Four of these hold a vertical-landing drone off the ground, which makes 240 a year. Each lies against the underside of a bracket tongue that slopes down and outward at 36° from upright; measured from the knee at the tongue's upper end, the tongue is 36 mm long, two M4 screws pass through it at 15 and 28 mm, and the ground is 215 mm below. A hard landing puts 205 N upward on one foot, on grass, gravel or tarmac, and a damaged piece must be exchanged in the field.

The foot load bends the leg most where the tongue ends. From there to the tip of the toe is 159 mm level, so 205 N gives 32.6 N m. A strip 30 × 5 mm has a section modulus of 125 mm³ and sees 261 MPa. That rules out soft aluminium; 7075-T6 yields near 480 MPa.

A constant strip can be laser-cut flat and needs one bend. The toe turns through 54° to lie level on the ground, with 12 mm of flat beyond the bend. The inside radius is 30 mm, six thicknesses, because this hard alloy cracks in a tight bend.

Both M4 holes are tapped in the leg itself, so no loose nuts are needed when it is changed. They lie under the tongue, above the section with the greatest bending. The strip starts 6 mm below the knee, and paint protects it.

The part in CadQuery (millimetres):

```python
"""Leg, drawn lying down: the origin is the knee, x runs down the tongue's underside, and z points from the leg into the tongue."""

import math
import cadquery as cq

LEG_Z = 219
SPLAY = 36
LEG_W, LEG_T, LEG_START, TOE_R, TOE_L, LEG_HOLES = 30, 5, 6, 30, 12, (15, 28)
BRACKET_T = 4
LEG_STRAIGHT = (LEG_Z - BRACKET_T + TOE_R * math.sin(math.radians(SPLAY)) - TOE_R - LEG_T) / math.cos(math.radians(SPLAY))

turn = 90 - SPLAY


def bend(radius, angle):
    """The point on the toe's bend at this radius, after turning by this angle."""
    a = math.radians(angle)
    return (LEG_STRAIGHT + radius * math.sin(a), TOE_R - radius * math.cos(a))


leg = (
    cq.Workplane("XZ")
    .moveTo(LEG_START, 0)
    .lineTo(LEG_STRAIGHT, 0)
    .threePointArc(bend(TOE_R, turn / 2), bend(TOE_R, turn))
    .polarLine(TOE_L, turn)
    .polarLine(LEG_T, turn - 90)
    .lineTo(*bend(TOE_R + LEG_T, turn))
    .threePointArc(bend(TOE_R + LEG_T, turn / 2), (LEG_STRAIGHT, -LEG_T))
    .lineTo(LEG_START, -LEG_T)
    .close()
    .extrude(LEG_W / 2, both=True)
    .copyWorkplane(cq.Workplane("XY"))
    .pushPoints([(x, 0) for x in LEG_HOLES])
    .hole(4)  # M4
)

result = leg
```
